A toy drone's motor lies flat and must turn an upright rotor shaft six times slower. Design the large gear. Datum: the shaft's axis, with z = 0 at the underside of the housing; mm.

- The pinion has 9 teeth of module 0.3, 20° and a profile shift of +0.3. Its axis crosses the shaft's at a right angle at z = 4. In flight, lift raises the shaft by 0.1. It covers radii 6 to 10.2.
- The shaft has a knurl 1.58 across from z = 0.6 to 3, and a shoulder at 3. A bush begins at 3.1.
- Room: 18.5 across, with a floor at z = 0.2.
- Torque on the shaft is 8 N mm, 11 at peak and about twice that for 50 ms when blocked; speed is up to 4,900 rpm.
- It runs with little or no grease, against nylon.
- 400,000 a year.

Six to one on 9 teeth means 54. Acetal runs well dry against a nylon pinion, and the teeth point upward, along the draw, so an open-and-shut mould forms them.

A crown tooth is right only over a short length: farther out its flanks lean over and the tip comes to a point. At radius 8.9 mm the tip is down to 0.07 mm wide, so the teeth stop there, and begin at 7.8. At peak the tooth force is 11 / 8.35 = 1.3 N. On a tooth 0.72 high, 1.1 long and on average 0.67 thick at the root (0.51 at its inner end, 0.84 at its outer), that bends with about 11 MPa, and twice as much when blocked.

I cut the teeth for the raised shaft, with 0.1 mm of backlash, since that is how the rotor flies. A 0.9 mm web joins them to a 4 mm hub, whose 1.5 mm bore is pressed over the knurl up to the shoulder.

CAD program (CadQuery, mm):

```python
"""Crown gear."""

import math
import cadquery as cq

PLAY = 0.1  # the shaft's end play, by which lift raises it
MOTOR_Z = 4
MODULE, PINION_TEETH, GEAR_TEETH, SHIFT, PRESSURE_ANGLE, BACKLASH = 0.3, 9, 54, 0.3, 20, 0.1
TOOTH_H = 2.4 * MODULE
RATIO = GEAR_TEETH / PINION_TEETH
TEETH_R, GEAR_WEB, GEAR_HUB_D, GEAR_HUB_Z = (7.8, 8.9), 0.9, 4, (0.6, 3)  # the gear is pressed up to the journal's shoulder
MESH_Z = MOTOR_Z - PLAY  # the gear's teeth suit a pinion at this height, since in flight lift raises the gear by its end play
GEAR_TIP_Z = MESH_Z - MODULE * (PINION_TEETH / 2 + SHIFT - 1)
GEAR_ROOT_Z = GEAR_TIP_Z - TOOTH_H
GEAR_BORE = 1.5


def pinion_half_tooth(r):
    """Half the angle that a pinion tooth takes at radius r, without backlash, and the pressure angle there."""
    standard = math.radians(PRESSURE_ANGLE)
    there = math.acos(min(MODULE * PINION_TEETH / 2 * math.cos(standard) / r, 1))
    return (math.pi / 2 + 2 * SHIFT * math.tan(standard)) / PINION_TEETH + math.tan(standard) - standard - math.tan(there) + there, there


def crown_tooth_section(r):
    """The rack that rolls on the pinion at radius r, with its root narrowed where less than 0.2 would be left between teeth."""
    rolling = r / RATIO
    half_angle, pressure = pinion_half_tooth(rolling)
    half = lambda z: rolling * (math.pi / PINION_TEETH - half_angle) - BACKLASH / 2 - (z - MESH_Z + rolling) * math.tan(pressure)
    root, tip = min(half(GEAR_ROOT_Z), math.pi * r / GEAR_TEETH - 0.1), half(GEAR_TIP_Z)
    return cq.Wire.makePolygon(
        [(r, -root, GEAR_ROOT_Z), (r, root, GEAR_ROOT_Z), (r, tip, GEAR_TIP_Z), (r, -tip, GEAR_TIP_Z)], close=True)


(low, high), hub, bore, r = GEAR_HUB_Z, GEAR_HUB_D / 2, GEAR_BORE / 2, TEETH_R[1] + 0.05
gear = (
    cq.Workplane("XZ")
    .polyline([(bore, low), (hub, low), (hub, GEAR_ROOT_Z - GEAR_WEB), (r, GEAR_ROOT_Z - GEAR_WEB), (r, GEAR_ROOT_Z), (hub, GEAR_ROOT_Z),
               (hub - 0.3, high), (bore, high)])
    .close()
    .revolve(360, (0, 0, 0), (0, 1, 0))
)
tooth = cq.Solid.makeLoft([crown_tooth_section(r) for r in TEETH_R], True)
teeth = cq.Workplane("XY").polarArray(0, 0, 360, GEAR_TEETH).eachpoint(lambda loc: tooth.moved(loc), True)

result = gear.union(teeth)
```
